The motor pods of a small toy quadcopter need something soft to land on. One goes under each of four pods, so 400,000 a year. Heights are from the floor, in mm.

- The pod's underside must stand 3.8 above the floor.
- The pod has a round socket, 3.8 across, from z 3.8 up to z 5.3. Its floor is 0.7 thick, with a 2.8 hole on the axis.
- The motor's end is at z 8 and must not be touched. Its two leads run out sideways between it and the foot, down to about z 7.05.
- The craft weighs 28 g and may fall 1 m with its whole weight on one foot: 0.27 J.
- It is pushed in by hand from below and must not drop out.
- It must not scratch furniture.

A soft landing and a push fit both point to an elastic part, so it is moulded in TPE. The 3.8 mm body fills the socket and its shoulder stops at z 5.3, which takes the landing load on a flat ring instead of on the fixing.

It softens a landing, but it does not absorb the 1 m fall. About 37 mm³ of it stands below the pod. Squeezed to half its height, TPE of 70 Shore A (5.5 MPa) stores about 1.1 mJ per mm³, so the foot takes 0.04 J of the 0.27 J. It would need six times the volume, which the pod has no room for. The rest goes into the pod and arm: stopping the craft within the foot's whole 3.8 mm would still take 0.27 J / 3.8 mm = 71 N on average, and a force that rises evenly peaks at twice that, 142 N. The designers of the arm, and of the shells that hold its pivot, are therefore asked to make them carry 142 N upward on the flat ring at z 5.3, and give 3.2 mm there, without breaking: 142 N × 3.2 mm / 2 = 0.23 J, which is what the foot leaves over. If they give less, the peak is higher. The pivot is 15 mm from the foot's axis, so it must hold 142 N × 15 mm = 2.1 N·m. The foot keeps its shape for this. Until arm and pivot do both, a 1 m fall on one foot may break them.

Above the shoulder, a 2.6 mm neck passes the 2.8 mm hole and leaves room for the barb to fold back as it goes through. The barb is 3.4 mm across, so it overlaps the hole's edge by 0.3 mm all round. Its 2.4 mm tip finds the hole by itself. It ends at z 6.9, 1.1 mm below the motor and about 0.15 mm below the leads, so it can't be made longer.

The lower end is rounded at 1.7 mm, nearly a dome, so it slides over a floor instead of catching. The mould parts along the axis, which frees the barb.

CAD program (CadQuery, mm):

```python
"""Foot."""

import cadquery as cq

POD_LOW = 3.8
POD_SOCKET = 1.5
POD_FLOOR = 0.7
FOOT_D = 3.8
FOOT_NECK = 2.6
FOOT_BARB, FOOT_TIP, FOOT_BARB_H, FOOT_BARB_RIM = 3.4, 2.4, 0.9, 0.1
FOOT_SEAT = POD_LOW + POD_SOCKET

barb_z = FOOT_SEAT + POD_FLOOR
foot = (
    cq.Workplane("XZ")
    .polyline([
        (0, 0),
        (FOOT_D / 2, 0),
        (FOOT_D / 2, FOOT_SEAT),
        (FOOT_NECK / 2, FOOT_SEAT),
        (FOOT_NECK / 2, barb_z),
        (FOOT_BARB / 2, barb_z),
        (FOOT_BARB / 2, barb_z + FOOT_BARB_RIM),
        (FOOT_TIP / 2, barb_z + FOOT_BARB_H),
        (0, barb_z + FOOT_BARB_H),
    ])
    .close()
    .revolve(360, (0, 0, 0), (0, 1, 0))
    .faces("<Z")
    .edges()
    .fillet(FOOT_D / 2 - 0.2)
)

result = foot
```
